- Joins the lift's four rail carriages to the two arms that carry a pipetting head.
- Datum: middle of the width, the arms' lower edge as height 0, and the carriages' rear faces.
- Carriages: centres at ±32 mm, heights 22 and 70; each has four M3 threads, 4 mm deep, 25 mm apart across and 20 mm along.
- Arms: 12 mm thick, centred at ±61, heights 0 to 88, ending level with the carriages' rear faces.
- Behind: a ball nut bracket 56 mm wide, heights 34 to 58, with two 6.6 mm holes at ±20, height 46.
- Travel is 168 mm down, between rubber buffers 10 mm across at ±50, 6 mm behind the datum face. Their faces are at heights 92 and -168.
- Two 8 mm inductive sensors with 2 mm range on all metals, aluminium included, end 70 mm right of the middle, also 6 mm behind the face. They must see the saddle at home and near the bottom.
- Load: 800 N upward, 168 mm in front of the lift screw.
- 150 a year.

Everything that moves with the lift meets here, so a single flat plate takes carriages and arms on one milled face. It is 6061-T6, 138 x 92 x 12 mm.

The height follows from the stops: 260 mm between buffers less 168 mm of travel. The 12 mm edge gives the 10 mm buffers a full landing and the 8 mm sensors a full target. At 138 mm wide, it passes the sensors with 1 mm of air.

Tip force tries to tilt the plate off its upper carriages with 800 × 168 / 48 / 2 = 1,400 N each, or 350 N on each of their four M3 screws. These screws are 12 mm long and seated 8.5 mm from the front face, so 3.5 mm enters the 4 mm threads without bottoming. Their heads are sunk, because the nut bracket overlaps four of them.

Three M5 screws hold each arm from behind, and two M6 threads take the bracket.

CAD program (OpenSCAD, mm):

```openscad
// Saddle. z = 0 is the face that meets carriages and arms, and z points to the back.
// x = 0 is the middle of the width; y points up, and the arms' lower edge (height 0 of the brief) is at y = 373.

$fn = 96;

PLATE = 12;
LIFT_GUIDE_ACROSS = 25;
LIFT_GUIDE_ALONG = 20;
TIP_SEAT = 7;
CONE_Z = 320;
STRIPPER_T = 5.5;
STRIPPER_Z = CONE_Z + TIP_SEAT + 0.5;
BLOCK_Z = STRIPPER_Z + STRIPPER_T;
BLOCK_H = 40;
HEAD_W = 67;
ARM_X = HEAD_W - PLATE / 2;
ARM_Z = BLOCK_Z + BLOCK_H;
ARM_H = 88;
BRIDGE_Z = ARM_Z + ARM_H;
LIFT_RAIL_X = 32;
LIFT_BLOCK_ZS = [395, 443];
SADDLE_H = 92;
BRACKET_H = 24;
BRACKET_Z = 407;

SADDLE_SCREW_GRIP = 8.5;
SADDLE_SCREW_CLEARANCE = 3.4;
SADDLE_SCREW_COUNTERBORE = 6.5;
ARM_SCREW_CLEARANCE = 5.5;
BRACKET_SCREW_D = 6;

eps = 0.01;


function grid(w, h, at = [0, 0]) =
    [for (i = [-1, 1], j = [-1, 1]) [at[0] + i * w / 2, at[1] + j * h / 2]];

function both(x, others) = [for (s = [-1, 1], v = others) [s * x, v]];

LIFT_BLOCKS = both(LIFT_RAIL_X, LIFT_BLOCK_ZS);
SADDLE_SCREWS = [for (at = LIFT_BLOCKS) each grid(LIFT_GUIDE_ACROSS, LIFT_GUIDE_ALONG, at)];
ARM_SCREWS = both(ARM_X, [ARM_Z + 12, ARM_Z + ARM_H / 2, BRIDGE_Z - 12]);
BRACKET_SCREWS = both(20, [BRACKET_Z + BRACKET_H / 2]);


// Cuts a round hole at each place, between two heights on its axis.
module holes(places, d, top, bottom) {
    for (p = places)
        translate([p[0], p[1], bottom])
            cylinder(d = d, h = top - bottom);
}

module rounded(w, h, r) {
    offset(r = r)
        square([w - 2 * r, h - 2 * r], center = true);
}


difference() {
    translate([0, ARM_Z + SADDLE_H / 2, 0])
        linear_extrude(PLATE)
            rounded(2 * HEAD_W + 4, SADDLE_H, 3);

    holes(ARM_SCREWS, ARM_SCREW_CLEARANCE, PLATE + eps, -eps);

    holes(SADDLE_SCREWS, SADDLE_SCREW_CLEARANCE, PLATE + eps, -eps);
    holes(SADDLE_SCREWS, SADDLE_SCREW_COUNTERBORE, PLATE + eps, SADDLE_SCREW_GRIP);

    holes(BRACKET_SCREWS, BRACKET_SCREW_D, PLATE + eps, -eps);
}
```
